- Job: closes the rim of a welded sheet-steel hull across an end wall, so that the deck's foam seal has something to lie on there.
- Datum: the end wall's inner face, the hull's middle, and the top of the hull's side flanges.
- Side flanges: 2.5 mm thick, their edges 130 mm each side of the middle. The seal runs on from them without a step.
- Seal: a foam strip that reaches 24 mm from the wall, squeezed from 3 to 2 mm.
- Deck: held by two M5 screws from above, 64 mm each side of the middle and 12.5 mm from the wall. A spacer ring of 10 mm outside diameter round each screw takes its clamping force.
- No spanner reaches the underside once the deck is on.
- Wet, outdoors.
- 40 a year.

The seal must cross from flange to ledge on one level, so I use the flanges' own sheet, 2.5 mm mild steel, and set it flush. It is a laser-cut strip of 260 x 25 mm: the full gap between the flanges, and 1 mm deeper than the foam. Being the same steel, it can be welded to the wall and the flanges and coated with the hull.

Nobody can hold a nut under the closed deck. Each screw therefore gets a 6.4 mm hole for a press-in M5 nut, in the middle of the strip's depth. The 10 mm spacer ring still bears on steel all round that hole, so the screw clamps metal to metal and the foam is squeezed no further than intended. The holes are drilled 5.5 mm through the deck after welding and then opened out, because the welds will have moved the strip.

CAD program (CadQuery, mm):

```python
"""Ledge. y runs inward from the end wall's inner face; z = 0 is the underside, 2.5 below the top of the side flanges."""

import cadquery as cq

CLINCH = {5: (6.4, 8.7, 2), 6: (8.7, 11, 4)}  # shank, body, height
HULL_W = 350
WALL = 2.5
FLANGE_W = 45
LEDGE_W = 25
SIDE_X = HULL_W / 2
MOUTH_X = SIDE_X - FLANGE_W
LEDGE_SCREW_X = 64

ledge = (
    cq.Workplane("XY")
    .box(2 * MOUTH_X, LEDGE_W, WALL, centered=(True, False, False))
    .faces(">Z")
    .workplane(origin=(0, 0, WALL))
    .pushPoints([(sx * LEDGE_SCREW_X, LEDGE_W / 2) for sx in (-1, 1)])
    .hole(CLINCH[5][0])
)

result = ledge
```
